- Job: back and both sides of a wall-mounted electrical cabinet; it carries everything else.
- Datum: centre of the wall face; x right, z up, depth from the wall.
- Wall: M8 anchors, positions free. Cabinet up to 60 kg.
- End panels close it at z = ±550.
- Door gasket, 12 wide and 6 thick: centred on x = ±264.25, free face at depth 227.5. It needs a narrow edge pressed in by 25 to 40%.
- Three door hinges: axis at x = 282.8, depth 225, hidden within the cabinet's outline. Their feet, 30 high with tops at z = -430, 0 and 430, need a face at x = 265.
- Two latch cams pull forward with 150 N each on a face at depth 209.5, between x = -266 and -276, at z = ±418.
- Interior: four studs on 356 x 800, centred at z = 30.
- Indoors, dripping water, IP42.
- 3,000 a year.

One folded sheet can meet the gasket, the hinges and the cams. I cut 1.5 mm DC01 by laser, fold it on the brake and powder coat it after welding. Back and sides are one blank, so no seam runs down the cabinet.

Each side ends in a 25 mm flange and a forward lip. The lip's edge stands at depth 229.7 and presses 2.2 mm into the foam, 37%. Its outer face takes the hinge feet, and the flange's back takes the cams. The step between them is a gutter for drips. At top and bottom the lips stop at z = ±523.5, to make room for those of the end panels.

The wall holes lie on 420 x 1000. The upper two are keyholes with a 17 mm entry and a 12 mm drop, so the case hangs before it is bolted. With 60 kg on two anchors the bearing stress is 590 / 2 / (8 x 1.5) = 25 MPa.

The part in CadQuery (millimetres):

```python
"""Body. Here y runs back from the face of the shut door to the wall at y = 235, so the depth from the wall is 235 - y."""

import math

import cadquery as cq

W, D, H = 580, 235, 1100
T, R = 1.5, 1.5  # sheet, inside bend radius
FRONT = 24
GUTTER, LIP_Y = 25, 5.3  # the step round the opening, and the tip of its sealing lip
EDGE_BREAK = 0.3  # the outer sheets' cut edges are brushed off in the flat, before bending
WALL_HOLES, KEYHOLE = (420, 1000), 12  # for M8 anchors; the wall and their sealing washers shut them

# Section of the bent sheet, from the tip of the right lip to the middle of the back
lip_x = W / 2 - GUTTER
half = (
    cq.Workplane("XY", origin=(0, 0, -H / 2))
    .moveTo(lip_x, LIP_Y)
    .lineTo(lip_x, FRONT - R)
    .tangentArcPoint((R, R))
    .lineTo(W / 2 - R - T, FRONT)
    .tangentArcPoint((R + T, R + T))
    .lineTo(W / 2, D - R - T)
    .tangentArcPoint((-R - T, R + T))
    .lineTo(0, D)
    .lineTo(0, D - T)
    .lineTo(W / 2 - T - R, D - T)
    .tangentArcPoint((R, -R))
    .lineTo(W / 2 - T, FRONT + T + R)
    .tangentArcPoint((-R, -R))
    .lineTo(lip_x + R, FRONT + T)
    .tangentArcPoint((-R - T, -R - T))
    .lineTo(lip_x - T, LIP_Y)
    .close()
    .extrude(H)
)
body = half.union(half.mirror("YZ"))

# the lips end under those of the end panels
body = body.cut(
    cq.Workplane("XY")
    .pushPoints([(0, 0, H / 2), (0, 0, -H / 2)])
    .box(W - 2 * (GUTTER - R), 4 * FRONT, 2 * (GUTTER + T))
)

x, z = WALL_HOLES[0] / 2, WALL_HOLES[1] / 2
body = body.cut(
    cq.Workplane("XZ", origin=(0, D, 0))
    .pushPoints([(-x, -z), (x, -z)])
    .circle(10 / 2)
    .extrude(T)
)

# it is hung on the upper anchors first
neck = math.sqrt(8.5**2 - 5**2)  # where the slot leaves the round hole
keyhole = (
    cq.Workplane("XZ", origin=(x, D, z - KEYHOLE))
    .moveTo(5, neck)
    .threePointArc((0, -8.5), (-5, neck))
    .lineTo(-5, KEYHOLE)
    .threePointArc((0, KEYHOLE + 5), (5, KEYHOLE))
    .close()
    .extrude(T)
)
body = body.cut(keyhole).cut(keyhole.mirror("YZ"))

# The edges in which the faces of the sheet meet its cuts, but for the short ones: corner welds cover them,
# except in the keyholes' slots, which are drawn sharp but brushed like the rest
body = (
    body.faces()
    .filter(lambda face: 2 * face.Area() < T * sum(edge.Length() for edge in face.Edges()))
    .edges()
    .filter(lambda edge: edge.Length() > FRONT - LIP_Y)
    .chamfer(EDGE_BREAK)
)

result = body
```
